- Stops an air cylinder's piston softly at the end of its return, and sets its home position.
- Datum: floor of its recess. The recess is 28.2 mm across and 2 mm deep, with an undercut 29.4 mm across over the first 1.1 mm.
- The piston's flat rear face, from 21 to 33 mm across, must come to rest 3 mm above the floor.
- Air enters through a 10 mm port in the middle of the floor. At 1 bar it must start the 35 mm piston against a 34 N spring and about 10 N of friction.
- Impact: 1.2 kg at up to 0.5 m/s, two million times.
- It must stay in place when the piston leaves, and go in from the open end of a deep bore.
- Grease, -10 to 80 °C.
- 300 a year.

The stop has to give a little, hold itself in a blind hole and let air past. A ring of TPU, 95 Shore A, does all three. It is turned from rod, since 300 a year does not justify a mould.

It is 28 mm outside, 22 mm inside and 3 mm thick, so it stands 1 mm out of its recess. Stopping 0.15 J within 0.5 mm takes a mean force of 300 N, or 1.4 MPa on its face.

A bead at the back, 29.2 mm across, has a tapered lead-in and a square shoulder. It snaps 0.5 mm a side behind the recess's lip, without glue.

A plain ring would seal against the piston and leave 1 bar only a 22 mm circle, 38 N, which is less than spring and friction together. One cut across the face makes two notches, 4 mm wide and 1 mm deep, that let the air reach the whole piston.

The model, in build123d:

```python
"""Rear bumper."""

from build123d import *

BORE = 35
REAR_BUMPER_D, REAR_BUMPER_BORE, REAR_BUMPER_T = 28, 22, 3
NOTCH_W, NOTCH_DEPTH = 4, 1  # in the rear bumper: they let the air reach the whole piston at home
BEAD_H, BEAD_T, BEAD_LEAD_L = 0.6, 1, 0.7
ON_END = (Align.CENTER, Align.CENTER, Align.MIN)


def half_section(points, axis=Axis.Z):
    """The face to revolve about the axis, from points (diameter, place along the axis)."""
    with BuildSketch(Plane.XZ, mode=Mode.PRIVATE) as section:
        with BuildLine():
            Polyline([(d / 2, s) if axis == Axis.Z else (s, d / 2) for d, s in points], close=True)
        make_face()
    return section.sketch


def bumper_section(d, bore, t):
    """z = 0 meets the piston; the bead at the back has a lead-in, and a square shoulder that catches."""
    bead_d = d + 2 * BEAD_H
    return half_section([(bore, 0), (d, 0), (d, t - BEAD_T), (bead_d, t - BEAD_T), (bead_d, t - BEAD_LEAD_L), (d, t), (bore, t)])


with BuildPart() as bumper:
    revolve(bumper_section(REAR_BUMPER_D, REAR_BUMPER_BORE, REAR_BUMPER_T), Axis.Z)
    Box(BORE, NOTCH_W, NOTCH_DEPTH, align=ON_END, mode=Mode.SUBTRACT)

result = bumper.part
```
